In a crawler track's tensioner this part closes the back of a grease cylinder, loaded to 400 bar, and is the front seat of two nested recoil springs that push with up to 384 kN together. From the end of the cylinder's barrel, 177.8 mm outside and 133.35 mm inside, the outer spring (320 mm outside, 64 mm wire) ends 60 mm back, the inner one (185 mm, 37 mm wire) 75 mm back, and a tube of 101.6 × 69.85 mm that holds the springs' 325 kN of preload in tension begins 110 mm back. An M16 × 1.5 grease valve must point sideways, 37.5 mm back, and end short of the beam's side, 196 mm from the axis; barrel and tube are weldable steel, and 60 are needed a year.

One turned piece of S355 does all three jobs, and it welds well to both tubes. Each end has a 10 mm spigot that centres its tube and a bevel for the weld, 10 mm at the barrel and 14 mm at the tube.

The spring flange is 277 mm in diameter and 45 mm thick. The outer coil's 286 kN acts 39 mm outside the barrel: 286,000 × 39 / (π × 178) = 20,000 N mm per mm, or 59 MPa in bending. Steps of 189 and 108 mm centre the two coils, with 3 mm of play in diameter.

The valve screws into the flange's rim, on a spot face 136 mm from the axis, where the thick flange has room for 20 mm of thread. From there an 8 mm hole runs inward and meets a 10 mm hole, 52 mm off the axis, that opens into the cylinder.

CAD program (FreeCAD, mm):

```python
"""Cylinder base. The cylinder's bottom and the spring's front seat. The valve screws into its rim, facing the window in the beam."""

import FreeCAD as App
import Part
from FreeCAD import Vector

SEAT_D = 277
WELD_BEVEL = 10
WELD_SPIGOT = 10
GLAND_LENGTH = 125
BARREL_D, BARREL_BORE, BARREL_LENGTH = 177.8, 133.35, 150  # 260 bar when the drive stalls, 310 at the end of the recoil
BASE_FLANGE, BASE_LENGTH, VALVE_SEAT, VALVE_THREAD, GREASE_WAY, GREASE_WAY_R = (15, 60), 110, (30, 136), 20, 8, 52
STOP_TUBE_D = 101.6
STOP_TUBE_BORE = 69.85
TIE_BEVEL = 14
OUTER_SPRING, INNER_SPRING, PILOT_PLAY = (320, 64, 1010), (185, 37, 980), 3  # springs: outside, wire, fitted
BASE_AT = GLAND_LENGTH + BARREL_LENGTH
VALVE_AT = BASE_AT + sum(BASE_FLANGE) / 2
SEAT_STEP = (OUTER_SPRING[2] - INNER_SPRING[2]) / 2
PILOTS = [(outside - PILOT_PLAY) / 2 - wire for outside, wire, fitted in (OUTER_SPRING, INNER_SPRING)]
BASE_FRONT = [(BARREL_BORE / 2 - 1.5, -WELD_SPIGOT), (BARREL_BORE / 2 - 0.25, 1 - WELD_SPIGOT), (BARREL_BORE / 2 - 0.25, 0), (BARREL_D / 2 - WELD_BEVEL, 0),
              (BARREL_D / 2, WELD_BEVEL), (BARREL_D / 2, BASE_FLANGE[0]), (SEAT_D / 2 - 2, BASE_FLANGE[0]), (SEAT_D / 2, BASE_FLANGE[0] + 2)]
TIE_HEAD = [(STOP_TUBE_BORE / 2 - 1.5, -WELD_SPIGOT), (STOP_TUBE_BORE / 2 - 0.25, 1 - WELD_SPIGOT), (STOP_TUBE_BORE / 2 - 0.25, 0),
            (STOP_TUBE_D / 2 - TIE_BEVEL, 0), (STOP_TUBE_D / 2, TIE_BEVEL)]
SPRING_SEATS = [(PILOTS[1], SEAT_STEP + 2), (PILOTS[1] + 1.5, SEAT_STEP), (PILOTS[0] - 1, SEAT_STEP), (PILOTS[0], SEAT_STEP - 3),
                (PILOTS[0], 2), (PILOTS[0] + 1.5, 0), (SEAT_D / 2 - 1, 0), (SEAT_D / 2, -1)]
BASE_BACK = [*((r, BASE_LENGTH - z) for r, z in TIE_HEAD), (PILOTS[1], BASE_LENGTH - TIE_BEVEL - 6), *((r, BASE_FLANGE[1] + z) for r, z in SPRING_SEATS)]


def half_section(corners):
    """A face in the XZ plane through corners (r, z)."""
    points = [Vector(r, 0, z) for r, z in corners]
    return Part.Face(Part.makePolygon(points + points[:1]))


def tapped(d, pitch, thread, drilled, at, direction):
    """A blind tapped hole that goes from a point in a direction."""
    core = (d - pitch) / 2
    hole = Part.makeCylinder(d / 2, thread, at, direction)
    drill = Part.makeCylinder(core, drilled, at, direction)
    tip = Part.makeCone(core, 0, 0.6 * core, at + direction * drilled, direction)
    return hole.multiFuse([drill, tip]).removeSplitter()


port = Vector(VALVE_SEAT[1], 0, VALVE_AT - BASE_AT)
inward = Vector(-1, 0, 0)

base = half_section([(0, -WELD_SPIGOT), *BASE_FRONT, *BASE_BACK[::-1], (0, BASE_LENGTH + WELD_SPIGOT)]).revolve(Vector(0, 0, 0), Vector(0, 0, 1), 360)
base = base.cut(tapped(16, 1.5, VALVE_THREAD, VALVE_THREAD + 4, port, inward))
base = base.cut(Part.makeCylinder(VALVE_SEAT[0] / 2, 10, port, Vector(1, 0, 0)))
base = base.cut(Part.makeCylinder(GREASE_WAY / 2, VALVE_SEAT[1] - GREASE_WAY_R + GREASE_WAY, port, inward))
base = base.cut(Part.makeCylinder(GREASE_WAY / 2 + 1, WELD_SPIGOT + port.z + GREASE_WAY, Vector(GREASE_WAY_R, 0, -WELD_SPIGOT)))

result = base
Part.show(result)
```
